At each arm's end a drone's motor stands over its speed controller; this part joins and covers them. The datum is the motor's axis, x outward, with z = 0 on the arm's axis.

- Motor: foot at z = 38, four M4 threads on a 40 mm circle, a 28 mm bore for centring, free up to the bearing at z = 40. In it turns the shaft's end, 19 mm across down to z = 38, with a 10.5 mm screw head down to z = 34.7. Three 4.5 mm leads, each in a rubber sleeve for a 6 mm hole, drop at radius 42.3 mm, at 165°, 180° and 195°.
- Its 104 mm rotor turns above z = 46.
- Controller: x = -79 to -21, 42 mm wide, z = 26 to 34, with capacitors up to z = 45 between x = -74 and -64. Four M3 screws at x = -53 and -26, y = ±17.5. It must shed heat.
- Mount below: floor at z = 12, M4 threads in its sides at x = -40 and 24, z = 17, y = ±23.4. Its saddle over the arm's tube rises to z = 22, and passes the shell's end wall at x = -84, 37.6 mm wide.
- Thrust 150 N, torque peaks of 7 N m. Rain. 200 a year.

Heat and motor loads meet here, so one piece of aluminium serves as both seat and heat sink. I mill it from 6061-T6, from above, below and the sides, and anodise it; a casting die would be spread over only 200 pieces a year.

The box is 125 x 52 mm with 2.4 mm walls. Its ceiling is 4 mm thick, because the motor pulls on it and the controller is screwed flat against it. A 1.5 mm high pilot centres the motor, whose four screws are countersunk from below.

The capacitors need more height than the ceiling allows. A hump from x = -83 to -55 houses them up to z = 46. It rises to z = 50, but starts 3 mm outside the rotor's edge.

Three shallow grooves along each side add cooling surface. Four side screws hold the shell to its mount, so the motor comes off with its controller.

CAD program (CadQuery, mm):

```python
"""Pod shell. Motor seat and the speed controller's heat sink. Milled from aluminium"""

import math
import cadquery as cq

SLIP = 0.2
CLEAR = {2: 2.4, 3: 3.4, 4: 4.5, 5: 5.5, 6: 6.6}
SLEEVE_D = 6
SHELL_X, SHELL_HALF, SHELL_Z, SHELL_WALL, SHELL_CORNER = (-84, 41), 26, (12, 38), 2.4, 6
CEILING_Z, POCKET_CORNER = 34, 5.5
HUMP_X, HUMP_HALF, HUMP_TOP, HUMP_CHAMFER = (-83, -55), 22, 50, 2.5
HUMP_ROOM_X, HUMP_ROOM_HALF, HUMP_ROOM_TOP = (-80, -58), 19, 46
FIN_GROOVES, FIN_GROOVE, FIN_DEPTH = (23, 27, 31), 2, 1
SADDLE_TOP, NOTCH_HALF = 22, 19
ESC_SCREWS_X = (-53, -26)
ESC_SCREW_Y = 17.5
SHELL_SCREWS, SHELL_SCREW_Z = (-40, 24), 17
BEARING_D = 28
BEARINGS_Z = (40, 66)
PILOT_TOP = BEARINGS_Z[0] - 0.5
BASE_VENT_R = 42.3
FOOT_CIRCLE = 40
PILOT_BORE = 24
PHASE_ANGLES = (165, 180, 195)
BOTH = (1, -1)


def span(half):
    return -half, half


def polar(radius, angle):
    return radius * math.cos(math.radians(angle)), radius * math.sin(math.radians(angle))


def block(x, y, z, radius=0):
    """A block between the given bounds; its upright corners have the radius."""
    body = (
        cq.Workplane("XY", origin=(sum(x) / 2, sum(y) / 2, min(z)))
        .rect(abs(x[1] - x[0]), abs(y[1] - y[0]))
        .extrude(abs(z[1] - z[0]))
    )
    return body.edges("|Z").fillet(radius) if radius else body


ESC_SCREWS = [(x, s * ESC_SCREW_Y) for x in ESC_SCREWS_X for s in BOTH]
PHASES = [polar(BASE_VENT_R, a) for a in PHASE_ANGLES]

inner_x, inner_half = (SHELL_X[0] + SHELL_WALL, SHELL_X[1] - SHELL_WALL), SHELL_HALF - SHELL_WALL

hump = (
    block(HUMP_X, span(HUMP_HALF), (SHELL_Z[1], HUMP_TOP), SHELL_CORNER)
    .faces(">Z")
    .edges()
    .chamfer(HUMP_CHAMFER)
)
pilot = (
    cq.Workplane("XY", origin=(0, 0, SHELL_Z[1]))
    .circle((BEARING_D - 0.05) / 2)
    .extrude(PILOT_TOP - SHELL_Z[1])
    .faces(">Z")
    .edges()
    .chamfer(0.3)
)
shell = (
    block(SHELL_X, span(SHELL_HALF), SHELL_Z, SHELL_CORNER)
    .union(hump)
    .union(pilot)
    .cut(block(inner_x, span(inner_half), (SHELL_Z[0], CEILING_Z), POCKET_CORNER))
    .cut(block(HUMP_ROOM_X, span(HUMP_ROOM_HALF), (CEILING_Z, HUMP_ROOM_TOP), POCKET_CORNER))
    .cut(block((SHELL_X[0], SHELL_X[0] + 12), span(NOTCH_HALF), (SHELL_Z[0], SADDLE_TOP + SLIP)))
)
for s in BOTH:
    for z in FIN_GROOVES:
        shell = shell.cut(block(SHELL_X, (s * SHELL_HALF, s * (SHELL_HALF - FIN_DEPTH)), (z, z + FIN_GROOVE)))

ceiling = cq.Workplane("XY", origin=(0, 0, CEILING_Z))
shell = shell.cut(ceiling.circle(PILOT_BORE / 2).extrude(10))
underside = cq.Workplane(cq.Plane(origin=(0, 0, CEILING_Z), xDir=(1, 0, 0), normal=(0, 0, -1)))
shell = (
    shell.copyWorkplane(underside)
    .polarArray(FOOT_CIRCLE / 2, 45, 360, 4)
    .cskHole(CLEAR[4], 9, 90, depth=5)
)
for d, spots in ((SLEEVE_D, PHASES), (3, ESC_SCREWS)):
    shell = shell.cut(ceiling.pushPoints(spots).circle(d / 2).extrude(5))

shell_screws = (
    cq.Workplane("XZ")
    .pushPoints([(x, SHELL_SCREW_Z) for x in SHELL_SCREWS])
    .circle(CLEAR[4] / 2)
    .extrude(SHELL_HALF, both=True)
)
result = shell.cut(shell_screws)
```
